This shaft turns the robot's steering nozzle from a servo in a dry box above. Heights are from its lower end.

Three plastic bushes with 8 mm bores hold it between 11 and 32.5 mm. Between them, at 17 and 25 mm, sit two 8 x 2 mm O-rings in an 11.2 mm bore. The shaft is pushed in from above and must not cut them. On top, from 33.4 to 39 mm, an arm with a 6 mm bore clamps it with a set screw. Below, a fork with a 7.1 mm slot slides over the lowest 9 mm from behind, and one M3 screw, 4.5 mm up, pulls it tight from behind, without backlash.

The nozzle pushes sideways with 20 N, 47 mm below the lower end. The servo gives 1.0 N m steadily, and 3.2 N m at stall if the nozzle jams. Sea water below, 30 a year.

The O-rings shape this shaft. In their bore they close to about 7.0 mm, as the squeeze thickens their cord to 2.1 mm, so the lower end, with all its edges, is a 7 mm tang that hardly opens them. It can still graze them, as it has 0.5 mm of play all round in the bushes until the land enters. Sharp edges on its flat and cross hole could then nick a ring, so all the tang's edges are rounded: to 0.4 mm along the flat, 0.3 mm at the lower end, and 0.2 mm at the cross hole and at the step above the flat. They are polished, and shaft and rings greased, before it goes in. A cone of about 15° then opens them onto the plain land of 7.94 mm. I turn the shaft from cold-drawn 316 stainless and grind it for the seals.

The tang has a flat, 2.5 mm from the axis, against which the M3 screw pulls the fork. The screw's cross hole is the weakest section. Bending there is 20 N x 51.5 mm / 28 mm³ = 37 MPa. In torsion, a 6 mm round with the 3 mm hole has about 24.4 mm³: 41 MPa at 1.0 N m. At stall it is 131 MPa, which with the bending makes √(37² + 3 x 131²) = 230 MPa. Annealed 316 yields at 205 MPa, and at once, however short the jam. So the cold-drawn bar must have a yield of at least 350 MPa. A jam must still be cut short, or the servo overheats.

The top is 5.94 mm with a flat for the set screw. Its shoulder meets the arm.

The model, in CadQuery:

```python
"""Rudder stock. The cone and the plain ground land open the O-rings on the way in."""

import cadquery as cq

SHAFT_D, SHAFT_PLAY = 6, 0.06
SHAFT_FLAT = 2.3
FIN_Z = 126
FIN_LEDGE = 33.5
STOCK_D = 8
SERVO_UP = 10
SERVO_EAR_T = 2.5
SERVO_COLLAR = 1.6
SERVO_SPLINE_L = 3.8
SERVO_Z = FIN_Z + FIN_LEDGE + SERVO_EAR_T
SPLINE_Z = SERVO_Z - SERVO_UP - SERVO_COLLAR - SERVO_SPLINE_L
HORN_WEB = 1.2
HORN_Z = SPLINE_Z - HORN_WEB
TILLER_T = 8
TILLER_Z = HORN_Z - TILLER_T
STOCK_Z, STOCK_TOP = 104, 143  # heights of its ends above the robot's floor
TANG_D, TANG_L, TANG_FLAT, TANG_SCREW, TANG_CONE = 7, 9.5, 2.5, 4.5, 1.8  # about the O-rings' closed bore, with a 15 degree cone above it
TANG_STEP = 9.3  # the flat ends here, clear of the fork's top at 9
TANG_CORNER, TANG_END, TANG_EDGE = 0.4, 0.3, 0.2  # rounds that spare the O-rings: along the flat, at the lower end, at step and cross hole

STOCK_L, STOCK_SHOULDER = STOCK_TOP - STOCK_Z, TILLER_Z - STOCK_Z
STOCK_R, SHAFT_R = (STOCK_D - SHAFT_PLAY) / 2, (SHAFT_D - SHAFT_PLAY) / 2
STOCK_CONE = [(TANG_STEP, TANG_D / 2 - 0.06), (TANG_L + TANG_CONE, STOCK_R)]  # starts inside the tang, so the step's round shows only above the flat
STOCK_HEAD = [(STOCK_L, SHAFT_R - 0.3), (STOCK_L - 0.3, SHAFT_R), (STOCK_SHOULDER, SHAFT_R), (STOCK_SHOULDER, STOCK_R)]

tang = (
    cq.Sketch()
    .circle(TANG_D / 2)
    .push([(TANG_FLAT + TANG_D / 2, 0)])  # flat for the fork
    .rect(TANG_D, TANG_D, mode="s")
    .reset()
    .vertices()
    .fillet(TANG_CORNER)
    .reset()
)
stock = cq.Workplane("XY").placeSketch(tang).extrude(TANG_L + TANG_CONE).faces("<Z").edges().fillet(TANG_END)

outline = [(0, STOCK_L), (0, TANG_STEP), *[(r, z) for z, r in STOCK_CONE + STOCK_HEAD[::-1]], (0, STOCK_L)]
profile = (
    cq.Sketch()
    .polygon(outline)
    .vertices(cq.selectors.NearestToPointSelector((TANG_D / 2, TANG_STEP, 0)))
    .fillet(TANG_EDGE)
    .reset()
)
stock = stock.union(cq.Workplane("XZ").placeSketch(profile).revolve(360, (0, 0, 0), (0, 1, 0)))

# flat for the arm's set screw
stock = stock.cut(
    cq.Workplane("XY", origin=(SHAFT_FLAT, 0, STOCK_SHOULDER)).box(SHAFT_D, SHAFT_D, STOCK_L, centered=(False, True, False))
)

stock = stock.cut(cq.Workplane("YZ", origin=(0, 0, TANG_SCREW)).circle(3 / 2).extrude(TANG_D, both=True))
stock = stock.edges(
    cq.selectors.BoxSelector((-TANG_D, -1, TANG_SCREW - 1), (TANG_D, 1, TANG_SCREW + 1))
).fillet(TANG_EDGE)  # both mouths of the cross hole

result = stock
```
